Under a robot's chassis, this bracket holds the two sensors that read the floor. Datum: the floor under the middle of the drive axle; x rearward, z up, mm.
- Chassis underside at z 120, with two M4 threads at (-149, ±28).
- Magnetic guide sensor, 140 g: its rear face stands at x -120, with M4 threads at y ±30, z 66. Its cable must pass to it from behind, above z 80.
- Tag reader, 70 g: its top lies at z 50, with M4 threads at (-75, ±22) and its lead in the middle.
- The bracket must not disturb the magnetic field that the guide sensor reads.
- Room: x -161 to -35, y ±50.
- Small knocks and damp.
- 200 a year.

Three faces are asked for: level at the top, upright behind the guide sensor and level again over the reader. One strip bent twice into a Z gives all three, with no joint to shift.

Steel would bend the field that the guide sensor reads, so the sheet is aluminium 5052, which also folds well. At 3.04 mm thick and 84 mm wide it is stiff for 210 g of sensors. The inside radius equals the thickness.

The top flange runs from x -158 to the upright at -120, and the lower one from there to -42, inside the room at both ends. All screw holes are plain 4.5 mm, since the threads are in the neighbours. A 20 mm hole at z 92 takes the guide sensor's cable with a grommet, and a 16 mm hole over the reader lets its lead out.

CAD program (build123d, mm):

```python
"""Sensor hanger. Aluminium, so as not to disturb the guide sensor."""

from build123d import *

CLEAR = {3: 3.4, 4: 4.5, 5: 5.5, 6: 6.6, 8: 9}
SHEET_T = 3.04
CHASSIS_Z = 120
GUIDE_X = -120
GUIDE_PITCH = 60
GUIDE_SCREW_Z = 66
READER, READER_X, READER_Z, READER_PITCH = (60, 60, 20), -75, 30, 44  # tag reader
HANGER_W, HANGER_ENDS, HANGER_SCREWS = 84, (-158, -42), [(-149, -28), (-149, 28)]
HANGER_WAY, HANGER_WAY_Z, READER_WAY = (20, 15), 92, 16  # HANGER_WAY: hole, and the bore of its grommet


def drill(holes, depth=10):
    """Round holes square to the sheet, cut to that depth on both sides of each plane."""
    add([Solid.make_cylinder(d / 2, 2 * depth, place.offset(-depth)) for place, d in holes], mode=Mode.SUBTRACT)


def bent(points, thickness, width):
    """A strip bent along the line through points (x, z), with its metal to the left of that line and an inside radius of one thickness."""
    with BuildPart() as strip:
        with BuildSketch(Plane.XZ) as section:
            ways = [(Vector(b) - Vector(a)).normalized() for a, b in zip(points, points[1:])]
            lefts = [w.rotate(Axis.Z, 90) * thickness for w in ways]
            far = [Vector(p) + shift for p, shift in zip(points, [lefts[0], *(a + b for a, b in zip(lefts, lefts[1:])), lefts[-1]])]
            add(Face(Wire.make_polygon([*map(Vector, points), *far[::-1]])))
            for k, (a, b) in enumerate(zip(ways, ways[1:]), 1):
                corners = (points[k], far[k]) if a.cross(b).Z < 0 else (far[k], points[k])
                for corner, radius in zip(corners, (thickness, 2 * thickness)):
                    fillet(section.vertices().sort_by_distance(corner)[0], radius)
        extrude(amount=width / 2, both=True)
    return strip.part


HANGER = [(HANGER_ENDS[0], CHASSIS_Z - SHEET_T), (GUIDE_X, CHASSIS_Z - SHEET_T), (GUIDE_X, READER_Z + READER[2]), (HANGER_ENDS[1], READER_Z + READER[2])]
GUIDE_BOLTS = [(side * GUIDE_PITCH / 2, GUIDE_SCREW_Z) for side in (-1, 1)]
READER_BOLTS = [(READER_X, side * READER_PITCH / 2) for side in (-1, 1)]

with BuildPart() as hanger:
    add(bent(HANGER, SHEET_T, HANGER_W))
    drill([(Plane((x, y, CHASSIS_Z)), CLEAR[4]) for x, y in HANGER_SCREWS], 4)
    drill([(Plane((GUIDE_X, y, z), z_dir=(1, 0, 0)), CLEAR[4]) for y, z in GUIDE_BOLTS], 4)
    drill([(Plane((x, y, HANGER[-1][1])), CLEAR[4]) for x, y in READER_BOLTS], 4)
    drill([(Plane((GUIDE_X, 0, HANGER_WAY_Z), z_dir=(1, 0, 0)), HANGER_WAY[0]), (Plane((READER_X, 0, HANGER[-1][1])), READER_WAY)], 4)

result = hanger.part
```
